- Pushes one middle wheel of a rover down and keeps the body upright.
- Datum: middle of the axle frame, heights above its underside; the arm's pivot is at y = 30, height 10.
- One end sits on a bush on the arm, at y = 31.3, height 28, which swings about the pivot. The other sits on a bush fixed to the frame at y = -31.3, height 28. Both bushes are 10 mm outside and turn on the 7.95 mm necks of bolted posts, so each end sits fast on its bush and turns with it.
- Torque wanted on the arm: 0.7 to 0.8 N m at rest, about 2.5 N m with the arm 35° up.
- Room along the pivot: 25 mm between the arm's lug and the frame's wall, including bushes and their feet. Between the arms' tails: 40 mm.
- It may hang slightly below the frame.
- 20 a year, dry and dusty.

A torsion coil between the two bushes gives the torque in little room. It is bent from one spring steel wire, with a closed eye of 1.1 turns at each end, so neither end can jump off.

With the arm 35° up, the eyes close from 62.5 to 52 mm apart. The spring's push then acts about 15 mm from the pivot, so 2.5 N m needs 167 N. With the arm at rest, I hang the coil 17.5 mm below the eyes, clear of the frame's top. At full travel its lowest wire is about 34.6 mm below the line of that push, and 167 × 34.6 = 5,780 N mm. With 3.8 mm wire that is 5,780 / 5.39 = 1,070 MPa, which cold-drawn spring wire can take after stress relief.

A 20 mm mean coil of 4.3 turns gives about 126 N mm a degree, legs included. Fitted with 6° of preload, it gives the torque at rest. Wound to its fitted shape, with the eyes 62.5 mm apart, it would give no torque at rest. So the program draws it free, with the legs 6° further open, 3° each, which puts the eyes 64.3 mm apart. The coil is about 24 mm across, inside the 40 mm between the tails. Nickel plating, baked afterwards, keeps off rust.

The part in build123d (millimetres):

```python
"""Middle spring, drawn free, as it is wound: its legs stand further open by the preload.

The origin is on the coil's axis, level with the near leg. Fitted, with the arm at rest, it is 17 mm along the pivot from the frame's middle, and 10.5 mm above its underside.
z runs along the pivot toward the frame's wall, y up, and x against the brief's y, so that the arm's eye is at x = -32.1, and at -31.3 once fitted.
"""

from math import atan2, degrees, radians, sin, sqrt
from build123d import *

PIVOT_Y = 30
LUG_OUT = 13
EYE_R = 18
EYE_LEAN = 4
EYE_Y = PIVOT_Y + EYE_R * sin(radians(EYE_LEAN))
COIL_R, COIL_DROP, COIL_GAP, LOOP_ANGLE = 10, 17.5, 0.1, 400
EYE_D = 10
EYE_FLANGE_T = 1
EYE_FOOT = 1
EYE_FLOAT = 0.2
EYE_IN = LUG_OUT + EYE_FOOT


class Spring:
    """The sizes of a coil with a straight leg and a closed eye at each end; the preload is in degrees."""

    def __init__(self, wire, turns, preload):
        self.wire, self.preload, self.pitch, self.loop_r = wire, preload, wire + COIL_GAP, (EYE_D + wire) / 2
        self.leg = sqrt(EYE_Y**2 + COIL_DROP**2 - (COIL_R + self.loop_r) ** 2)
        self.leg_angle = degrees(atan2(COIL_DROP, EYE_Y) + atan2(COIL_R + self.loop_r, self.leg))
        self.angle = 360 * turns + 2 * self.leg_angle - preload  # free; the legs' angle is the fitted one
        self.length, self.loop_rise = self.pitch * self.angle / 360, self.pitch * LOOP_ANGLE / 360
        edge = EYE_FLANGE_T + (EYE_FLOAT + wire) / 2
        self.start, self.out = EYE_IN + edge, round(EYE_IN + 2 * edge + self.length, 1)  # along the pivot: the near leg, and the far bush's outer face


MIDDLE_SPRING = Spring(wire=3.8, turns=4, preload=6)
Y = Vector(0, 1, 0)
UP = (Align.CENTER, Align.CENTER, Align.MIN)


def rod(d, start, end, mode=Mode.ADD):
    """A cylinder, or a hole, from one point to another."""
    way = Vector(end) - Vector(start)
    with Locations(Plane(start, z_dir=way)):
        Cylinder(d / 2, way.length, align=UP, mode=mode)


spring = MIDDLE_SPRING

opening = spring.preload / 2  # each free leg, with its eye, is turned so far out from its fitted place
coil = Helix(spring.pitch, spring.length, COIL_R).rotate(Axis.Z, opening - 90 - spring.leg_angle)
near = Helix(spring.pitch, spring.loop_rise, spring.loop_r).rotate(Axis.Z, 90 - spring.leg_angle).translate((-EYE_Y, COIL_DROP, 0)).rotate(Axis.Z, opening)
far = near.rotate(Axis((0, 0, spring.length / 2), Y), 180)
with BuildPart() as wound:
    for helix, leg_from in ((coil, near @ 0), (near, coil @ 0), (far, coil @ 1)):
        with BuildSketch(Plane(helix @ 0, z_dir=helix @ 0 - leg_from)):
            Circle(spring.wire / 2)
        sweep(path=helix, is_frenet=True)
    rod(spring.wire, near @ 0, coil @ 0)
    rod(spring.wire, far @ 0, coil @ 1)

result = wound.part
```
